A rake's tine head swivels below its beam on one vertical M20 bolt. The bolt must be fully tightened while the head stays free to turn, and this part makes that possible.

- Datum: the top of the beam. Going down, the stack is a 50.8 mm hollow beam, a 7.94 mm fixed plate and a 9.53 mm plate that turns.
- All have 29.5 mm holes, painted inside.
- Washers 37 mm across close both ends.
- The bolt is tightened to 200 N·m, a clamp force of about 50 kN.
- The head drags with 1,500 N, and is swung by hand a few times a day.
- It is removed whenever the owner reverses the head.
- Mud and rain; 3,000 a year.

The bolt has to clamp something other than the turning plate, so this tube stands slightly taller than the stack. The three layers add up to 68.27 mm and the tube is 70 mm long, which leaves 1.73 mm for rolling tolerances, paint and end play. With only 0.7 mm it would be too short: the beam may be rolled 0.5 mm over size and each plate 0.3 mm, and paint on four faces adds about 0.3 mm, 1.4 mm in all. On such a rake the washers would grip the stack and the head would not turn; the 70 mm tube still leaves it 0.3 mm of play. A painted stack of nominal size has 1.4 mm, which lets the head rattle a little but does no harm.

I use 28.575 mm (1 1/8 inch) tube with a 20.6 mm bore. It is 0.9 mm smaller than the holes, so it drops in past the paint and comes out by hand, and the M20 bolt passes freely. The wall's section is 308 mm², so 50 kN presses it with 162 MPa. S235 carries that, but not twice the torque, so 200 N·m is a limit to state in the instructions.

It is faced and parted off, then tumbled and zinc plated against rust.

The model, in CadQuery:

```python
"""Centre sleeve. z = 0 is its upper end, at the top of the beam; z runs down the stack."""

import cadquery as cq

THICK_PLATE = 9.53
HEAVY_PLATE = 7.94
END_PLAY = 1.73  # over the nominal stack; rolling tolerances and paint can take 1.4 of it
BEAM = 50.8
PIVOT_TUBE = 28.575
CENTRE_SLEEVE_BORE = 20.6
SADDLE_Z = -BEAM - HEAVY_PLATE - THICK_PLATE
CENTRE_SLEEVE_L = END_PLAY - SADDLE_Z
bore = CENTRE_SLEEVE_BORE
outside = PIVOT_TUBE
width = CENTRE_SLEEVE_L

result = (
    cq.Workplane("XY")
    .circle(outside / 2)
    .circle(bore / 2)
    .extrude(width)
)
```
